Each sample probe of an autosampler hangs from a level arm and is moved by hand between places 18 mm apart. This part seats the probe in the arm. Two per machine, 300 a year.

Heights are from the arm's axis:
- Arm: 10 mm round rod with upright 5.2 mm holes.
- Probe: 2.4 mm tube; its tip hangs 273 mm below. A 3.2 mm ferrule on it must rest 11 mm above, which sets the depth.
- A bought silicone reducing sleeve, bores 3.5 mm for this part and 2 mm for the probe, wall 0.75 mm, slips on from below, grips part and probe, and is squeezed in the lower part of the arm's hole.
- Probe, sleeve and this part pull out upward as one, without tools.
- The tip must enter a well of 10 mm bore.
- Wetted by samples and wash water.

The probe is long and its seat short, so clearance at the arm decides where the tip goes. A part turned from acetal rod keeps the fits close and isn't harmed by water.

The upper land is 5.16 mm across in the 5.2 mm hole, and 5.6 mm long. The arm is round, so at its sides the hole ends 0.73 mm lower and guides only 4.87 mm of the land. Across the arm the play so lets the tip lean by 0.04 / 4.87 x 275 = 2.3 mm. The 2.45 mm bore, 25 mm long, adds about 0.5 mm. The well leaves 3.8 mm on each side, so the tip still enters.

Below the land a 4 mm stem, 13 mm long, stretches the sleeve to about 5.4 mm. In the arm's hole its 0.7 mm wall has only 0.6 mm of room, which gives the grip and still lets everything pass upward. A 7 mm head stops on top of the arm, gives fingers a hold, and ends at 11 mm, where the ferrule rests.

CAD program (build123d, mm):

```python
"""Probe holder. It pulls out of the arm with probe and sleeve as one, and plugs into another place. The arm's axis is at z = 416."""

import math
from build123d import *

ARM_D = 10
ARM_Z = 416
PROBE_D = 2.4
HOLDER_D = 4
HOLDER_Z = (402, 427)
HOLDER_HOLE, HOLDER_STEP = 5.2, 415  # the sleeve reaches up to this step in the arm's hole, and grips it
ADD = Mode.ADD
WAYS = {"X": (1, 0, 0), "Y": (0, 1, 0), "Z": (0, 0, 1)}


def line_through(corners, closed=False):
    """Straight lines from corner to corner, rounded where a corner has a radius."""
    spots, ends, edges = [Vector(*c[:2]) for c in corners], [], []
    for k, (c, p) in enumerate(zip(corners, spots)):
        if len(c) < 3 or not c[2]:
            ends.append((p, None, p))
            continue
        back, on = (spots[k - 1] - p).normalized(), (spots[(k + 1) % len(spots)] - p).normalized()
        half = math.acos(back.dot(on)) / 2
        leg, crown = c[2] / math.tan(half), c[2] / math.sin(half) - c[2]
        ends.append((p + back * leg, p + (back + on).normalized() * crown, p + on * leg))
    for k, (a, middle, b) in enumerate(ends):
        if middle is not None:
            edges.append(Edge.make_three_point_arc(a, middle, b))
        if (closed or k < len(ends) - 1) and ((ahead := ends[(k + 1) % len(ends)][0]) - b).length > 1e-5:
            edges.append(Edge.make_line(b, ahead))
    return Wire(edges)


def turned(profile, axis="Z", at=(0, 0), mode=ADD):
    """A body of revolution from corners (diameter, place along the axis)."""
    origin = {"X": (0, *at), "Y": (at[0], 0, at[1]), "Z": (*at, 0)}[axis]
    side = Vector(WAYS["Y" if axis == "X" else "X"])
    with BuildSketch(Plane(origin, x_dir=side, z_dir=side.cross(Vector(WAYS[axis])))) as section:
        add(Face(line_through([(c[0] / 2, *c[1:]) for c in profile], closed=True)))
    revolve(section.sketch, Axis(origin, WAYS[axis]), mode=mode)


PROBE_GUIDE, HOLDER_LAND = PROBE_D + 0.05, HOLDER_HOLE - 0.04
PROBE_HOLDER = [(PROBE_GUIDE, HOLDER_Z[0]), (HOLDER_D - 0.6, HOLDER_Z[0]), (HOLDER_D, HOLDER_Z[0] + 0.6), (HOLDER_D, HOLDER_STEP), (HOLDER_LAND, HOLDER_STEP + 0.4),
                (HOLDER_LAND, ARM_Z + ARM_D / 2), (7, ARM_Z + ARM_D / 2), (7, HOLDER_Z[1] - 1), (5, HOLDER_Z[1]), (PROBE_GUIDE, HOLDER_Z[1])]

with BuildPart() as holder:
    turned(PROBE_HOLDER)

result = holder.part
```
